- One pole of a mobile robot's charging connection: the robot backs up to a dock, whose sprung contact presses on this piece.
- Datum: the middle of the contact face.
- Dock's contact: round, 10 mm across. It may land up to 40 mm to either side and 8 mm up or down.
- Current: 5 A at 54.6 V, for hours, several times a day.
- The piece lies in a pocket of an insulating block, flush with its face. The pocket's corners are milled to a radius of 6.3 mm.
- Two M4 screws come from behind, 33.3 mm to each side of the datum, and reach up to 4.2 mm into the piece. One also clamps the charging lead's lug. Nothing may stand out of the face.
- The other pole's middle is 140 mm away; keep at least 20 mm between the two.
- 300 a year.

Landing errors set the face. Sideways it must cover 40 + 5 = 45 mm from the middle, and in height 8 + 5 = 13 mm. I make it 100 × 30 mm, which leaves 5 and 2 mm to spare, and 40 mm between the poles.

Copper carries the 5 A without noticeable heating, and nickel plating keeps the face from tarnishing between charges. The blank is laser-cut, with corners of 6 mm radius to drop into the milled pocket.

The screws need a thread in the piece itself, because a nut or head would stand in the dock contact's way. At 5 mm thick, the plate takes all 4.2 mm of the screw, up to six turns of M4, and the tip stays below the face. The two threads go right through. The dock's contact is 10 mm across, so it bridges a 4 mm hole if it lands on one.

CAD program (build123d, mm):

```python
"""Dock contact. The origin is the middle of its back, where the screws enter; the contact face, with the brief's datum, lies on z = 5."""

from typing import NamedTuple
from build123d import *

CONTACT = (100, 30, 5)
PITCH = {3: 0.5, 4: 0.7, 5: 0.8, 6: 1, 10: 1.5}
UP = (Align.CENTER, Align.CENTER, Align.MIN)
Z = Vector(0, 0, 1)
BOTH = (-1, 1)


class Drilled(NamedTuple):
    """A hole from `at`, along `way`. A tapped one has its thread's diameter as far as `thread`, and the core's beyond."""
    at: Vector
    way: Vector
    d: float
    depth: float
    thread: float = 0
    reamed: bool = False
    sink: float = 0
    blind: bool = False


def tapped(at, way, size, depth, blind=False):
    return Drilled(Vector(at), way, size, depth + (3 * PITCH[size] if blind else 0), thread=depth, blind=blind)


def drill(holes):
    for hole in holes:
        with Locations(Plane(hole.at, z_dir=hole.way)):
            Cylinder(hole.d / 2, hole.thread or hole.depth, align=UP, mode=Mode.SUBTRACT)
            if 0 < hole.thread < hole.depth:
                Cylinder((hole.d - PITCH[hole.d]) / 2, hole.depth, align=UP, mode=Mode.SUBTRACT)
            if hole.sink:
                Cone(hole.sink / 2, 0, hole.sink / 2, align=UP, mode=Mode.SUBTRACT)


def contact_holes():
    return [tapped((k * CONTACT[0] / 3, 0, 0), Z, 4, CONTACT[2]) for k in BOTH]


with BuildPart() as contact:
    with BuildSketch():
        RectangleRounded(*CONTACT[:2], 6)
    extrude(amount=CONTACT[2])
    drill(contact_holes())

result = contact.part
```
